A test rig for back braces needs the soft body of an adult trunk round a finished skeleton. Datum: the board under the trunk is z = 0, x runs backward, y sideways.

- Encloses the skeleton: a spine on an anchor 90 mm square and 16 high, centred at x = 24; ribs; a breastbone; and an M12 shoulder rod, 700 long, along y at x = 0, z = 469, whose ends stay free.
- Two belts, middles at z = 49 and 178, draw the waist to an oval 221 deep and 341 wide, over a 1 mm vest. The oval's centre is at x = -23 at the lower belt. The oval leans back 4°.
- The vest's collar ends at about z = 538.
- Two sensor sleeves, 9 wide and 1.7 thick, lie on the front centre line up to z = 324, with leads beside them. The belts must not press on them.
- The rod brings 27 N m forward or 32 N m sideways to the board.
- It must bend by hand and spring back.
- One a year.

The body has to be soft, return by itself and carry the rod's moment down to the board. I pour it in soft polyurethane foam, in one charge, between a left and a right half mould. The rod passes through both halves and holds the skeleton's top. The anchor stands on the mould's floor, but the spine's discs are soft, and rising foam could slide or lift it. Four M6 bolts through the floor therefore hold it by the threads in its underside, on a 70 mm square about x = 24. With the rod's ends standing out equally, the skeleton is located without extra pins, and the foam grips every bone.

At the waist the skin lies 0.7 mm inside the belts' outline, so the 1 mm vest is nipped by 0.3 mm. A channel 22 wide and 3 deep runs down the front from z = 330, so the belts bridge sleeves and leads.

The foot is flat for gluing and spreads by 10 mm in a rim 3 thick. Even without the rim, 27 N m on an oval of 340 x 220 pulls at only about 0.017 MPa. The neck is cut at z = 578, clear above the collar, sloping 14°, with its edge rounded to 10 mm.

CAD program (FreeCAD, mm):

```python
"""Trunk flesh. One casting of soft foam, from the board to the neck."""

import math
import FreeCAD as App
import Part
from FreeCAD import Vector

NUT_12_T, NUT_12_W = 10.8, 18  # height, across flats
SPINE_FOOT = (20, 24)  # x, z of the underside of L5
SPINE = {  # diameter, height, lean backward, thickness of the disc above; an adult's sizes
    "L5": (48, 26, -21, 11), "L4": (47, 26, -9, 11), "L3": (45, 26, 1, 9), "L2": (44, 25, 10, 9), "L1": (42, 24, 18, 8),
    "T12": (41, 24, 23, 8), "T11": (39, 23, 22, 8), "T10": (37, 23, 17, 7), "T9": (36, 22, 11, 6), "T8": (35, 21, 5, 6),
    "T7": (34, 20, -1, 6), "T6": (33, 20, -8, 6), "T5": (32, 19, -15, 5), "T4": (31, 18, -17, 5), "T3": (30, 18, -18, 5),
    "T2": (29, 17, -19, 5), "T1": (28, 16, -19, 0),
}
LEVELS = list(SPINE)
DISCS = {f"{upper}{lower}": (lower, upper) for lower, upper in zip(LEVELS, LEVELS[1:])}
PROCESS_LUMBAR, PROCESS_CHEST, SPINOUS_DROOP = 5, 4, 18  # the bars' sections and slope
RIBS = {"T1": (55, -60, 488), "T3": (110, -74, 428), "T5": (135, -83, 382), "T10": (140, -90, 334)}  # half width; x, z at the breastbone
RIB_BELLY, RIB_STRAIGHT = 14, 24  # a rib is widest at the flank
RIB_ENDS = {level: (12, 10, 12) if level == "T10" else (6, 8, 8) for level in RIBS}
BREASTBONE_W, BREASTBONE_T, ROD_LUG, BREASTBONE_TIP = 30, 16, 22, 24  # a boss at its tip takes the lowest ribs
ROD_D = 12
ROD_L = 700
ROD_Z = 469
ANCHOR_X, ANCHOR_SIDE, ANCHOR_T, ANCHOR_PITCH, ANCHOR_RIM = 24, 90, 16, 70, 5
TRUNK_ROWS = [  # z; x of front, widest line and back; half width; fullness in front and behind
    (250, -121, 14, 128, 177, 2.25, 3), (300, -119, 17, 143, 191, 2.3, 3), (350, -110, 20, 143, 206, 2.3, 2.8),
    (400, -101, 20, 128, 208, 2.25, 2.5), (440, -93, 15, 106, 197, 2.1, 2.3), (470, -89, 8, 83, 186, 2, 2.1),
    (495, -89, -6, 64, 130, 2, 2), (520, -93, -22, 48, 76, 2, 2), (545, -98, -30, 39, 64, 2, 2), (610, -102, -33, 36, 64, 2, 2),
]
TRUNK_FROM, TRUNK_STEP, TRUNK_POINTS, FRONT_POINTS = -10, 20, 20, 32
NECK_X, NECK_TOP, NECK_SLOPE, NECK_EDGE = -30, 578, 14, 10
RIM_W, RIM_T = 10, 3
VEST_T = 1
CHANNEL_W, CHANNEL_DEEP, CHANNEL_TOP = 22, 3, 330  # down the front, so that the belts don't pinch sensors and leads
BRACE_X, BRACE_Z, BRACE_LEAN = -23, 49, 4
WAIST_R, WAIST_FRONT, WAIST_TURN, WAIST_FLAT = 96, 80, 40, 45  # the outline to which the belts draw the trunk
WAIST_DEEP = 2 * WAIST_R + WAIST_FLAT * math.sin(math.radians(WAIST_TURN))
WAIST_BACK = WAIST_FRONT + 2 * WAIST_FLAT * math.cos(math.radians(WAIST_TURN))
BELT_BITE = 0.3
SIDES = (-1, 1)


def sin(degrees):
    return math.sin(math.radians(degrees))


def cos(degrees):
    return math.cos(math.radians(degrees))


def leaning(x, z, angle):
    """A place on the midplane, turned so many degrees about y."""
    return App.Placement(Vector(x, 0, z), App.Rotation(Vector(0, 1, 0), angle))


def block(long, wide, high, x=0, y=0):
    """A box round its middle."""
    return Part.makeBox(long, wide, high, Vector(x - long / 2, y - wide / 2, -high / 2))


def above(place):
    """All the space on the upper side of a plane."""
    return Part.makeBox(1000, 1000, 1000, Vector(-500, -500, 0)).transformed(place.toMatrix())


def polygon(points):
    return Part.Face(Part.makePolygon([*points, points[0]]))


def extrude_both(face, way):
    """The face drawn out to either side."""
    return face.extrude(way).fuse(face.extrude(way * -1)).removeSplitter()


def stack_spine():
    """Where the middle of each vertebra and each disc lies on the S-curve."""
    x, z = SPINE_FOOT
    places = {}
    for level, upper in zip(LEVELS, [*LEVELS[1:], None]):
        _, height, lean, gap = SPINE[level]
        parts = [(level, height, lean)] + ([(upper + level, gap, (lean + SPINE[upper][2]) / 2)] if upper else [])
        for name, length, angle in parts:
            places[name] = leaning(x + length / 2 * sin(angle), z + length / 2 * cos(angle), angle)
            x, z = x + length * sin(angle), z + length * cos(angle)
    return places


SPINE_AT = stack_spine()


def rib_line(level):
    """Length from spine to breastbone, and the place of the right rib: its x runs forward, its y outward."""
    root, tip = SPINE_AT[level].Base, Vector(RIBS[level][1], 0, RIBS[level][2])
    way, outward = (tip - root).normalize(), Vector(0, 1, 0)
    return (tip - root).Length, App.Placement(root, App.Rotation(way, outward, way.cross(outward), "XYZ"))


def make_vertebra(level):
    """A round body, two pedicles, the transverse bar with two articular posts, and the spinous process toward +x."""
    diameter, height, _, _ = SPINE[level]
    bar = PROCESS_LUMBAR if diameter > 38 else PROCESS_CHEST
    arch = round(0.7 * diameter)
    apart = round(0.72 * diameter)
    pedicle = arch - 0.15 * diameter
    spinous = round(0.65 * diameter)
    body = Part.makeCylinder(diameter / 2, height, Vector(0, 0, -height / 2))
    processes = [block(bar, round(1.9 * diameter), bar, arch)]
    for side in SIDES:
        processes.append(block(pedicle, bar, round(0.42 * height), arch + bar / 2 - pedicle / 2, side * apart / 2))
        processes.append(block(bar, bar, height - 4, arch, side * (apart - bar) / 2))
    processes.append(block(spinous, bar, bar - 0.4, spinous / 2).transformed(leaning(arch, 0, SPINOUS_DROOP).toMatrix()))
    return body.multiFuse(processes).removeSplitter()


def disc_sizes(name):
    """Diameter, thickness in the middle, and the slope of each face."""
    lower, upper = DISCS[name]
    return SPINE[upper][0] - 1, SPINE[lower][3], (SPINE[upper][2] - SPINE[lower][2]) / 2


def make_disc(name):
    diameter, thickness, slope = disc_sizes(name)
    disc = Part.makeCylinder(diameter / 2, 3 * thickness, Vector(0, 0, -1.5 * thickness))
    for z, turn in ((-thickness / 2, 180 - slope), (thickness / 2, slope)):
        disc = disc.cut(above(leaning(0, z, turn)))
    return disc


def ellipse(centre, x_radius, y_radius):
    if x_radius >= y_radius:
        major, minor = Vector(x_radius, 0, 0), Vector(0, y_radius, 0)
    else:
        major, minor = Vector(0, y_radius, 0), Vector(-x_radius, 0, 0)
    return Part.Face(Part.Wire(Part.Ellipse(centre + major, centre + minor, centre).toShape()))


def make_rib(level):
    """Flat, so that one piece serves left and right."""
    length, bulge = rib_line(level)[0], RIBS[level][0] - RIB_STRAIGHT
    wide, thick, deep = RIB_ENDS[level]
    centre = Vector(length / 2, RIB_STRAIGHT, 0)
    outer = ellipse(centre, (length + wide) / 2, bulge + wide / 2)
    inner = ellipse(centre, (length - wide) / 2, bulge + wide / 2 - RIB_BELLY)
    lower_half = Part.makePlane(2 * length, 2 * bulge, Vector(-length / 2, RIB_STRAIGHT - 2 * bulge, 0))
    hoop = outer.cut(inner).cut(lower_half).Faces[0]
    ends = []
    for x, bone in ((0, SPINE[level][0]), (length, BREASTBONE_W)):
        straight = RIB_STRAIGHT - bone / 2 + deep
        ends.append(block(wide, straight, thick, x, RIB_STRAIGHT - straight / 2))
    return extrude_both(hoop, Vector(0, 0, thick / 2)).multiFuse(ends).removeSplitter()


def rib_places(level):
    right = rib_line(level)[1]
    return [right * App.Placement(Vector(), App.Rotation(Vector(1, 0, 0), 180)), right]


def slot(a, b, width):
    """A round-ended strip in an upright plane, from centre to centre."""
    along = (b - a).normalize() * (width / 2)
    across = along.cross(Vector(0, 1, 0))
    return Part.Face(Part.Wire([
        Part.LineSegment(a + across, b + across).toShape(),
        Part.Arc(b + across, b + along, b - across).toShape(),
        Part.LineSegment(b - across, a - across).toShape(),
        Part.Arc(a - across, a - along, a + across).toShape(),
    ]))


def make_breastbone():
    y = -BREASTBONE_W / 2
    tips = [Vector(x, y, z) for _, x, z in RIBS.values()]
    lug = Vector(0, y, ROD_Z)
    profiles = [slot(a, b, BREASTBONE_T) for a, b in zip(tips, tips[1:])]
    profiles.append(polygon([
        Vector(0, y, ROD_Z + ROD_LUG / 2), Vector(tips[0].x, y, ROD_Z + ROD_LUG / 2), tips[1], Vector(0, y, ROD_Z - ROD_LUG / 2),
    ]))
    pieces = [profile.extrude(Vector(0, BREASTBONE_W, 0)) for profile in profiles]
    pieces.append(Part.makeCylinder(BREASTBONE_TIP / 2, BREASTBONE_W, tips[-1], Vector(0, 1, 0)))
    pieces.append(Part.makeCylinder(ROD_LUG / 2, BREASTBONE_W, lug, Vector(0, 1, 0)))
    return pieces[0].multiFuse(pieces[1:]).removeSplitter()


def make_spine_anchor():
    diameter, height, _, _ = SPINE["L5"]
    long = 2 * SPINE_FOOT[1]
    post = Part.makeCylinder(diameter / 2 + ANCHOR_RIM, long, Vector(0, 0, ANCHOR_RIM - height / 2 - long))
    post = post.transformed(SPINE_AT["L5"].toMatrix()).common(above(App.Placement()))
    plate = Part.makeBox(ANCHOR_SIDE, ANCHOR_SIDE, ANCHOR_T, Vector(ANCHOR_X - ANCHOR_SIDE / 2, -ANCHOR_SIDE / 2, 0))
    corners = [e for e in plate.Edges if e.BoundBox.ZLength > ANCHOR_T / 2]
    plate = plate.makeFillet((ANCHOR_SIDE - ANCHOR_PITCH) / 2, corners)
    return post.fuse(plate).removeSplitter()


def waist_point(angle, out=0):
    """The point of the belts' inner outline that faces so many degrees round from the front."""
    x, y = WAIST_R - WAIST_DEEP / 2, WAIST_FRONT / 2
    if angle > WAIST_TURN:
        x, y = WAIST_DEEP / 2 - WAIST_R, WAIST_BACK / 2
    return x - (WAIST_R + out) * cos(angle), y + (WAIST_R + out) * sin(angle)


def last_up_to(values, limit):
    """Index of the last of the rising values that doesn't pass the limit."""
    return sum(value <= limit for value in values) - 1


def evenly(line):
    """Points at even steps along half an outline."""
    run = [0]
    for a, b in zip(line, line[1:]):
        run.append(run[-1] + math.dist(a, b))
    flat = []
    for k in range(TRUNK_POINTS):
        s = run[-1] * (k + 0.5) / TRUNK_POINTS
        i = last_up_to(run, s)
        flat += [a + (b - a) * (s - run[i]) / (run[i + 1] - run[i]) for a, b in zip(line[i], line[i + 1])]
    return flat


def waist_row(z):
    shift = BRACE_X + (z - BRACE_Z) * math.tan(math.radians(BRACE_LEAN))
    half = WAIST_DEEP / 2 + BELT_BITE - VEST_T
    line = [(-half, 0), *(waist_point(a / 2, BELT_BITE - VEST_T) for a in range(361)), (half, 0)]
    return z, evenly([(shift + x / cos(BRACE_LEAN), y) for x, y in line])


def chest_row(z, front, widest, back, half, full_front, full_back):
    line = [(widest + (front - widest) * cos(a) ** (2 / full_front), half * sin(a) ** (2 / full_front)) for a in range(90)]
    line += [(widest + (back - widest) * sin(a) ** (2 / full_back), half * cos(a) ** (2 / full_back)) for a in range(91)]
    return z, evenly(line)


SECTIONS = [*(waist_row(z) for z in (TRUNK_FROM, 190, 205)), *(chest_row(*row) for row in TRUNK_ROWS)]


def half_outline(z):
    """Half of the trunk's outline at any height, on curves through the rows that never overshoot them."""
    heights = [h for h, _ in SECTIONS]
    rates = [[(v - u) / (zb - za) for u, v in zip(a, b)] for (za, a), (zb, b) in zip(SECTIONS, SECTIONS[1:])]
    slopes = [rates[0], *([2 * p * q / (p + q) if p * q > 0 else 0 for p, q in zip(a, b)] for a, b in zip(rates, rates[1:])), rates[-1]]
    k = min(max(last_up_to(heights, z), 0), len(heights) - 2)
    h = heights[k + 1] - heights[k]
    t = (z - heights[k]) / h
    flat = [(1 + 2 * t) * (1 - t) ** 2 * a + t * (1 - t) ** 2 * h * p + t * t * (3 - 2 * t) * b + t * t * (t - 1) * h * q
            for a, b, p, q in zip(SECTIONS[k][1], SECTIONS[k + 1][1], slopes[k], slopes[k + 1])]
    return [Vector(x, y, z) for x, y in zip(flat[::2], flat[1::2])]


def outline(z, grow=0):
    """The whole outline, grown square to the skin."""
    below, here, above_it = ([*half[::-1], *(Vector(p.x, -p.y, p.z) for p in half)] for half in map(half_outline, (z - 1, z, z + 1)))
    points = []
    for k, point in enumerate(here):
        out = (here[(k + 1) % len(here)] - here[k - 1]).cross(Vector(0, 0, 1)).normalize()
        points.append(point + out * (grow * math.hypot(1, (above_it[k] - below[k]).dot(out) / 2)))
    return points


def front_at(z):
    first, second = half_outline(z)[:2]
    return first.x - (second.x - first.x) / 8


def trunk(grow=0):
    """The mannequin's shape, from below the board to above the neck."""
    knots = [float(k) for k in range(2 * TRUNK_POINTS + 1)]
    wires = []
    for z in range(TRUNK_FROM, TRUNK_ROWS[-1][0] + 1, TRUNK_STEP):
        curve = Part.BSplineCurve()
        curve.interpolate(Points=outline(z, grow), PeriodicFlag=True, Parameters=knots)
        wires.append(Part.Wire([curve.toShape()]))
    return Part.makeLoft(wires, True, False, False, 8)


def between(solid, lower, upper):
    return solid.common(above(lower)).cut(above(upper))


def flesh_shape():
    """The hollow of the mould."""
    rim_top = leaning(0, RIM_T, 0)
    body = between(trunk(), rim_top, leaning(NECK_X, NECK_TOP, -NECK_SLOPE))
    neck = max(body.Faces, key=lambda face: face.CenterOfMass.z)
    body = body.makeFillet(NECK_EDGE, neck.Edges)
    rim = between(trunk(RIM_W), App.Placement(), rim_top)
    channel = down_the_front(TRUNK_FROM, CHANNEL_TOP, -2 * RIM_W, CHANNEL_DEEP, CHANNEL_W)
    return body.fuse(rim).cut(channel)


def skeleton():
    """All that the flesh is cast round."""
    bones = [make_vertebra(n).transformed(SPINE_AT[n].toMatrix()) for n in LEVELS]
    bones += [make_disc(n).transformed(SPINE_AT[n].toMatrix()) for n in DISCS]
    bones += [make_rib(level).transformed(place.toMatrix()) for level in RIBS for place in rib_places(level)]
    bones += [make_breastbone(), Part.makeCylinder(ROD_D / 2, ROD_L, Vector(0, -ROD_L / 2, ROD_Z), Vector(0, 1, 0))]
    bones += [make_nut(y) for y in (-BREASTBONE_W / 2 - NUT_12_T, BREASTBONE_W / 2)]
    return make_spine_anchor().multiFuse(bones)


def down_the_front(bottom, top, near, far, width):
    """A strip that follows the front centre line, from one depth under the skin to another."""
    heights = [bottom + (top - bottom) * k / FRONT_POINTS for k in range(FRONT_POINTS + 1)]
    outer, inner = ([Vector(front_at(z) + deep, 0, z) for z in heights] for deep in (near, far))
    outer_curve, inner_curve = Part.BSplineCurve(), Part.BSplineCurve()
    outer_curve.interpolate(outer)
    inner_curve.interpolate(inner)
    profile = Part.Face(Part.Wire([
        outer_curve.toShape(),
        Part.LineSegment(outer[-1], inner[-1]).toShape(),
        inner_curve.toShape(),
        Part.LineSegment(inner[0], outer[0]).toShape(),
    ]))
    return extrude_both(profile, Vector(0, width / 2, 0))


def make_nut(y):
    """A nut on the rod, from y outward along +y."""
    radius = NUT_12_W / 2 / cos(30)
    corners = [Vector(radius * cos(a), y, ROD_Z + radius * sin(a)) for a in range(0, 360, 60)]
    return polygon(corners).extrude(Vector(0, NUT_12_T, 0))


result = flesh_shape().cut(skeleton())
Part.show(result)
```
